- Joins a small cabinet door to its drive and is the door's pivot at that end. Datum: the hinge axis, at the top of the bush's flange.
- Bush: plastic, bore 5, reaching 5 down; flange 10 across.
- Crank: bore 5, from 6.2 to 15.4 below the datum. An M4 set screw presses in radially 10.8 below it.
- Door arm: 8 thick, standing on the datum plane. Its flat side lies 2.5 from the axis, parallel to the set screw's axis. An M4 screw through it reaches 6 past that side, at half thickness.
- In left doors the set screw comes from the opposite side. One part number should serve both hands.
- The door's skin passes 5.5 from the axis.
- Loads: 1.2 N m, and a door of 0.4 kg.
- Often wiped down with damp cloths. 600 a year.

Wet cleaning and a plastic bush call for a smooth pin that doesn't rust, so it is turned from 303 stainless, which also taps well.

The shank is 4.96 mm across, for 0.04 mm of play, and 15.4 mm long, so it ends level with the crank's underside. The head is 10 mm across and 8 high. It rests on the bush's flange, matches the arm's thickness and clears the skin by 0.5 mm.

One side of the head is milled flat at 2.5 mm from the axis. The arm is drawn against it by the M4 screw, which has 7.5 mm of tapped steel to enter. The flat face, not the screw's friction alone, keeps arm and pin in line.

Two flats, 7 mm long and 4 mm apart, let the same pin serve left and right doors. Even a 4 mm round core would see only 16 x 1200 / (π x 4³) = 95 MPa in torsion. Chamfers of 0.5 mm lead the pin into bush and crank.

The model, in FreeCAD:

```python
"""Hinge pin. The crank's set screw bears on one flat in a right door, and on the other in a left one.
The origin is on the hinge axis at the shank's lower end, 15.4 below the brief's datum; z points up, toward the head."""

import FreeCAD as App
import Part
from FreeCAD import Vector

FLOOR_Z = 305
SHELF_T = 4
FLOOR_TOP = FLOOR_Z + SHELF_T
RIB_T = 8
PIN_D = 5
PIN_PLAY = 0.04
PIN_FLAT = 2
PIN_FLAT_L = 7
PIN_LEAD = 0.5
PIN_HEAD = 10
PIN_FACE = 2.5
CRANK_Z = 294.6
PIN_L = FLOOR_TOP + 1 - CRANK_Z  # below its head
SIDES = (1, -1)

PIN_SCREW = Vector(PIN_FACE, 0, PIN_L + RIB_T / 2)

pin = Part.makeCylinder((PIN_D - PIN_PLAY) / 2, PIN_L + RIB_T)
head = Part.makeCylinder(PIN_HEAD / 2, RIB_T, Vector(0, 0, PIN_L))
pin = pin.fuse(head).removeSplitter()

ends = [e for e in pin.Edges
        if e.CenterOfMass.z < 0.01 or e.CenterOfMass.z > PIN_L + RIB_T - 0.01]
pin = pin.makeChamfer(PIN_LEAD, ends)

for s in SIDES:
    corner = Vector(-PIN_D / 2, s * (PIN_FLAT + 2) - 2, 0)
    pin = pin.cut(Part.makeBox(PIN_D, 4, PIN_FLAT_L, corner))

pin = pin.cut(Part.makeBox(PIN_HEAD, PIN_HEAD, RIB_T, Vector(PIN_FACE, -PIN_HEAD / 2, PIN_L)))
pin = pin.cut(Part.makeCylinder(2, PIN_HEAD, PIN_SCREW, Vector(-1, 0, 0)))

result = pin
Part.show(result)
```
